- Holds the elbow servo of a robot's right arm on its upper-arm pipe.
- Datum: elbow axis at the underside of the servo's ears; x toward the forearm, z toward the output, +y the arm's back.
- Servo case: x = −30.3 to 10.1, 20 mm wide, 26.7 deep. Screws at x = 14.65 and −34.85, y = ±5. The lead leaves at x = 10.1, z = −22.7, through a 4.4 mm wide grommet; its plug is 8 × 2.7. The metal case needs air at the back.
- Pipe: 20 mm, axis at z = −14, ending at x = −41, with an M3 bolt along y at x = −50.
- A fork swings 0–120°, its crosspiece 21.4 mm from the axis. Its far cheek turns on a spacer screwed on (M3) at z = −32.
- Loads: 1.5 N m at the axis, 1.8 at the pipe's end.
- Ten a year.

A PETG box, 25 mm wide, surrounds the servo with side walls of 2.25 mm and a 5 mm floor, which takes a threaded insert for the fork's spacer. It is printed on its lower end, so the pipe socket stands upright and comes out round.

The fork sets the lower corners. Left square they would reach 22.1 mm from the axis and strike the crosspiece at 21.4. A 3.5 mm chamfer brings them to 20.3.

The servo goes in from the output side. Its grommet slides down a notch 5 mm wide, and the plug leaves through a 4 × 10 mm tunnel across the box. A window of 32 × 16 mm at the back bares the metal case.

The socket is 26 mm outside, with a 20.1 mm bore 15.6 mm deep. It is slit on one side, so the cross bolt draws it shut on the pipe and takes up the play. That bolt's hole is drilled to 3.1 mm in a jig, as it also carries torque.

CAD program (CadQuery, mm):

```python
"""Right elbow housing."""

import cadquery as cq

PLAY = 0.3  # between the servo's case and the floor
LEAD = 0.5  # lead-in chamfer
INSERT_D, INSERT_L = 4, 5  # heat-set M3 insert
PILOT = 2.4
M3_CLOSE = 3.1
CLAMP_PLAY = 0.1
PIPE_D = 20
SOCKET_D, SOCKET_FLAT = 26, 12.5  # arm sockets, and their spot faces from the axis
BOLT_END = 9  # cross bolt from the end of its pipe
STANDARD = {"l": 40.4, "w": 20, "down": 26.7, "axis": 10.1,
            "holes": [(x, y) for x in (14.65, -34.85) for y in (-5, 5)]}
SERVO_PLAY = 0.5
ELBOW_X, ELBOW_W, ELBOW_BACK, ELBOW_PIPE_Z, ELBOW_SOCKET = (-41, 18.2), 25, -32, -14, 15.6
LEAD_NOTCH, LEAD_TUNNEL = 5, (4, 10)  # the servo's grommet slides down the notch; its 8 x 2.7 plug passes the tunnel
ELBOW_VENT = ((-26, 6), (-22, -6))  # bares the servo's aluminium case at the back
SLIT = 1.5


def slab(xs, ys, zs):
    """A block between two x, two y and two z."""
    size = [abs(b - a) for a, b in (xs, ys, zs)]
    return cq.Workplane("XY").box(*size).translate(tuple(sum(v) / 2 for v in (xs, ys, zs)))


def both(width):
    return -width / 2, width / 2


def pipe_bore(d, depth, lead):
    """A hole from its mouth, with a lead-in."""
    return (
        cq.Workplane("XZ", origin=(top - ELBOW_SOCKET, 0, ELBOW_PIPE_Z))
        .polyline([(0, 0), (0, d / 2 + lead), (lead, d / 2), (depth, d / 2), (depth, 0)])
        .close()
        .revolve(360, (0, 0), (1, 0))
    )


def cross_bolt(at, d=M3_CLOSE, flat=SOCKET_FLAT):
    """A close bolt hole through a pipe socket, spot-faced on both sides."""
    bolt = cq.Workplane("XZ", origin=at).circle(d / 2).extrude(flat + 1, both=True)
    for way in (1, -1):
        spot = cq.Workplane("XZ", origin=at).workplane(offset=way * flat).circle(3.4 * d / 2).extrude(way * 5)
        bolt = bolt.union(spot)
    return bolt


def servo_pocket(servo, depth):
    """The window for a servo's case below its ears."""
    return slab((servo["axis"] - servo["l"] - SERVO_PLAY / 2, servo["axis"] + SERVO_PLAY / 2), both(servo["w"] + SERVO_PLAY), (-depth, 0))


side = -1

top, floor = ELBOW_X[0], -STANDARD["down"] - PLAY
lead_x, (vent_x, vent_z) = (STANDARD["axis"], STANDARD["axis"] + LEAD_TUNNEL[0]), ELBOW_VENT

socket = (
    cq.Workplane("YZ", origin=(top + 3, 0, ELBOW_PIPE_Z))
    .circle(SOCKET_D / 2)
    .extrude(-(ELBOW_SOCKET + 3))
)
pilots = cq.Workplane("XY").pushPoints(STANDARD["holes"]).circle(PILOT / 2).extrude(-8.5)
back_hole = cq.Workplane("XY", origin=(0, 0, ELBOW_BACK)).circle(INSERT_D / 2).extrude(INSERT_L + 1)

housing = (
    slab(ELBOW_X, both(ELBOW_W), (ELBOW_BACK, 0))
    .edges("|Z and >X").chamfer(3.5)  # the fork swings past
    .union(socket)
    .cut(servo_pocket(STANDARD, -floor))
    .cut(slab(lead_x, both(LEAD_NOTCH), (floor, 0)))
    .cut(slab(lead_x, both(2 * ELBOW_W), (floor, floor + LEAD_TUNNEL[1])))
    .cut(slab(vent_x, (0, -side * ELBOW_W), vent_z))
    .cut(pilots)
    .cut(back_hole)
    .cut(pipe_bore(PIPE_D + CLAMP_PLAY, ELBOW_SOCKET, LEAD))
    .cut(slab((top - ELBOW_SOCKET, top), both(SLIT), (ELBOW_PIPE_Z, 0)))  # the bolt draws it shut
    .cut(cross_bolt((top - BOLT_END, 0, ELBOW_PIPE_Z)))
)

result = housing
```
